- This length of a crane boom holds the tilt pin and the foot of the rigging mast.
- Datum: front end, on the centre line; the rear end is at 1,050 mm.
- Tilt pin: 20 mm, pressed in crosswise at 720 mm, 9 mm above the centre line.
- Both ends slide over spigots 42.2 × 82.2 mm with 16.1 mm corners. Front: an M10 bolt down through at 40 mm, an M8 side screw at 60 mm. Rear: M8 side screws at 915 and 1,010 mm.
- A saddle with a 50.8 mm slot sits on top, with M10 bolts down through the boom at 380 and 460 mm.
- A brake arc is riveted to the far side with 5 mm rivets at 582 and 858 mm, 9 mm below and 15 mm above the centre line.
- Loads: 1.6 kN on the pin; 1.4 kNm of bending if the rigging is slack.
- 150 a year.

The greatest bending in the boom falls here, and so do many holes. I use an extruded oval tube of aluminium 6061-T6, 50 × 90 mm outside with a 3.5 mm wall. It leaves 0.4 mm round the spigots and fits the saddle's slot.

The side holes lie near mid-height, where they cost little strength. The M10 holes through top and bottom cost more: they leave about 13,700 mm³, so 1.4 kNm gives about 100 MPa, still well below yield. The pin bears on two walls, 1,600 / (2 × 20 × 3.5) = 11 MPa, so they need no bosses.

The side screws need holes in the near wall only, and the rivets in the far wall only. All are drilled in one jig, which keeps the pin square to the tube. Its hole is reamed to 20 mm for the press fit. Powder coat finishes the tube, with the pin's hole plugged to keep its size.

The model, in OpenSCAD:

```openscad
// Pivot section.

$fn = 96;

SIDES = [-1, 1];
CLEAR_8 = 9;
CLEAR_10 = 10.5;
TILT_BEARING_D = 20;
ARC_R = 138;
RIVET_D = 5;
ARC_RIVETS = [for (side = SIDES, z = [-18, 6]) [side * ARC_R, z]];
BOOM_W = 50;
BOOM_H = 90;
BOOM_WALL = 3.5;
BOOM_R = 20;
AXIS_RISE = 9; // the tilt pin lies above the centre line, so that the boom's tube and counterweight offset the rigging on top
REAR = -330;
FRONT = 720;
LENGTH = FRONT - REAR;
JOINT_BOLT = 40;
// from the joint; they clamp the spigot flat to the near wall of both sections
SPIGOT_SCREWS = [40, 135];
JOINT_SCREW = -60;
TOP = BOOM_H / 2;
POST_AT = 260;
SPREADER_AT = 340;
eps = 0.1;

module rounded_rect(w, h, r) {
    offset(r) square([w - 2 * r, h - 2 * r], center = true);
}

module tube() {
    rotate([90, 0, 90])
        linear_extrude(LENGTH)
            difference() {
                rounded_rect(BOOM_W, BOOM_H, BOOM_R);
                rounded_rect(BOOM_W - 2 * BOOM_WALL, BOOM_H - 2 * BOOM_WALL, BOOM_R - BOOM_WALL);
            }
}

// hole along y, from y over the given depth
module cross_hole(x, y, z, d, depth) {
    translate([x, y - eps, z])
        rotate([-90, 0, 0])
            cylinder(d = d, h = depth + 2 * eps);
}

// x runs back from the front end of the section
module bolts() {
    for (x = [JOINT_BOLT, FRONT - POST_AT, FRONT - SPREADER_AT])
        translate([x, 0, -TOP - eps])
            cylinder(d = CLEAR_10, h = BOOM_H + 2 * eps);
}

module tilt_bearing() {
    cross_hole(FRONT, -BOOM_W / 2, AXIS_RISE, TILT_BEARING_D, BOOM_W);
}

module screws() {
    for (x = [for (b = SPIGOT_SCREWS) LENGTH - b, -JOINT_SCREW])
        cross_hole(x, -BOOM_W / 2, 0, CLEAR_8, BOOM_WALL);
}

module rivets() {
    for (p = ARC_RIVETS)
        cross_hole(FRONT - p[0], BOOM_W / 2 - BOOM_WALL, AXIS_RISE + p[1], RIVET_D + 0.1, BOOM_WALL);
}

difference() {
    tube();
    bolts();
    tilt_bearing();
    screws();
    rivets();
}
```
